- Front pane of a toy's face. Lit eyes, nose and mouth must show through it, and nothing should be seen when they are off.
- Sits in an opening of 70.3 by 50.9 mm with 24.15 mm corner radii; the shell's edge is 1.3 mm thick there.
- Behind it a flat black light mask, screwed on from inside, stands 1.1 mm from the shell's inner face.
- Children of three press on it and must not be able to pull it out.
- The front has to look smooth and flush.
- 50,000 pieces a year.

Smoked polycarbonate does both optical jobs: the lamps shine through, and the dark mask disappears when they are off. It is also tough enough for pushing fingers. The mould is polished, since any mark on this face would show.

The pane is 70 by 50.6 mm, which leaves 0.15 mm all round, and 2.4 mm thick in all, so its front ends level with the shell's edge.

I hold it by its shape and use no glue. A flange 1.1 mm wide and 1.1 mm thick runs round the back, trapped between shell and mask. It overlaps the shell by about 0.95 mm, so the pane can't come out forward, and the mask backs it against a push. The wide gate sits on this flange, where the shell hides it.

CAD program (CadQuery, mm):

```python
"""Face window."""

import cadquery as cq

head_z = 121
face_y, face_wall = -30.5, 1.8
window_size, window_corner, window_sunk, window_flange = (70, 50.6), 24, 0.5, 1.1
mask_y = face_y + face_wall + window_flange


def grown(size, by):
    return tuple(v + 2 * by for v in size)


def window_plate(depth, more=0.0):
    return (
        cq.Workplane("XZ", origin=(0, mask_y, head_z))
        .rect(*grown(window_size, more))
        .extrude(depth)
        .edges("|Y")
        .fillet(window_corner + more)
    )


window = window_plate(window_flange, window_flange).union(
    window_plate(mask_y - face_y - window_sunk)
)

result = window
```
